- Closes off a cupboard from the drawer above it. 200 a year.
- Datum: cabinet centre x 0; front of the posts y 0, backward positive; z 0 is 0.1 above the lower wall of the grooves.
- Solid wood runners at each side: grooves 5.2 high and 5 deep, mouths at x ±136. They swell toward this part in damp weather.
- Front rail: the same groove, mouth at y 34.
- Back panel: inner face at y 353.5, fitted later.
- It has to slide in from behind, after the frame is glued.
- Room above, up to the drawer: z 13.5.
- It carries nothing but its own weight.

With no load to carry, this can be thin, but it is 281 wide and must not swell. Plywood of 6 mm does that, sawn from sheet.

Such sheet varies in thickness by several tenths, too much for a 5.2 mm groove. The two sides and the front are therefore machined to 5 mm tongues, flush with the underside, and the sheet's own thickness no longer matters.

The tongues enter 4.5 of the 5 mm, which leaves 0.5 at each groove floor for the runners to swell. The sides stay dry; glue at the front rail is enough to hold the panel. A 1 mm chamfer leads the tongues in from behind.

The rear edge is plain and ends 0.5 short of the back panel.

CAD program (CadQuery, mm):

```python
"""Divider."""

import cadquery as cq

WIDTH = 400
DEPTH = 360
SLACK = 0.5  # room at the floor of a joint or at a sawn end
LEAD = 1  # lead-in on mortises and tongues
PLY, GROOVE = 6, 5  # thin panels and the depth of their grooves
PLY_TONGUE = 5  # their edges are sized, as 6 plywood comes from 5.4 to 6.5 thick
RAIL_D = 34
BACK_SUNK = PLY + SLACK
SIDE_T, SIDE_INSET = 18, 4
SIDE_X = WIDTH / 2 - SIDE_INSET - SIDE_T  # inner face
BEARER_W = 42
BEARER_X = SIDE_X - BEARER_W  # inner edge of bearers and runners

LAP = GROOVE - SLACK  # how far a panel enters its groove
BACK_Y = DEPTH - BACK_SUNK  # inner face of the back

half = BEARER_X + LAP
front, rear = RAIL_D - LAP, BACK_Y - SLACK

# the tongue's layer, with a lead-in at both sides and the front
tongue = (
    cq.Workplane("XY", origin=(0, front, 0))
    .box(2 * half, rear - front, PLY_TONGUE, centered=(True, False, False))
    .faces(">Z")
    .edges("<X or >X or <Y")
    .chamfer(LEAD)
)

# the full thickness, inside the rebates
field = cq.Workplane("XY", origin=(0, front + GROOVE, 0)).box(
    2 * (half - GROOVE), rear - front - GROOVE, PLY, centered=(True, False, False)
)

result = tongue.union(field)
```
